The two leads of a laboratory cell end in 4 mm plugs, which go into a pair of sockets on a DC supply. One part, 1,000 a year, joins the plugs so that they are pushed in and pulled out together.

- The supply's sockets are 19.05 mm apart, centre to centre.
- Each plug has a round PVC body, 8 mm in diameter. The part sits on it between a barb of 8.6 mm on the supply's side and a collar of 10 mm on the lead's side, 19.3 mm apart.
- The plugs are pushed in barb first during assembly, after their leads are attached. They must not fall out.
- Plugging in takes up to 16 N for the pair. Rough handling may put 100 N on the part, either way.
- It is held in bare or gloved hands, on the bench or in a 4 °C cold room, and wiped with water and mild detergent.

The barb is wider than the bore it has to pass through, so the yoke must stretch and spring back. That calls for an elastomer, and TPE can be injection moulded in one shot.

Two sleeves stand 19.05 mm apart, joined by a web 3 mm thick at its base. Each is 19 mm long, 0.3 mm less than the space between barb and collar. The yoke therefore pushes on the barb and pulls on the collar.

Each bore starts at 8 mm on the collar's side, narrows to 7.7 mm, and stays at that for the last 3 mm. This land grips the 8 mm body. The barb stretches it by 8.6 / 7.7, or 12 %, and then snaps out behind it.

The sleeves are 13 mm outside, with walls of 2.3 to 2.5 mm, close to the web's thickness. They and the web taper by about 1° to leave the mould.

A 100 N pull presses on each collar with 50 / (π / 4 × (10² − 8²)) = 1.8 MPa. The barb's step is only 0.3 mm, so a 100 N push is still to be tested.

The part in CadQuery (millimetres):

```python
"""Yoke. Holds the plugs at the 19.05 mm of a supply's paired 4 mm sockets."""

import cadquery as cq

PLUG_PITCH = 19.05
YOKE_D, YOKE_L = 13, 19
YOKE_MOUTH = 8
YOKE_BORE = 7.7
YOKE_LAND = 3

barrel = (
    cq.Workplane("XZ")
    .polyline([(0, 0), (YOKE_D / 2, 0), (YOKE_D / 2 - 0.35, YOKE_L), (0, YOKE_L)])
    .close()
    .revolve()
)
bore = (
    cq.Workplane("XZ")
    .polyline(
        [
            (0, 0),
            (YOKE_MOUTH / 2, 0),
            (YOKE_BORE / 2, YOKE_L - YOKE_LAND),
            (YOKE_BORE / 2, YOKE_L),
            (0, YOKE_L),
        ]
    )
    .close()
    .revolve()
)

yoke = cq.Workplane("XY").rect(PLUG_PITCH, 3).extrude(YOKE_L, taper=1)
for x in (-PLUG_PITCH / 2, PLUG_PITCH / 2):
    yoke = yoke.union(barrel.translate((x, 0, 0))).cut(bore.translate((x, 0, 0)))

result = yoke
```
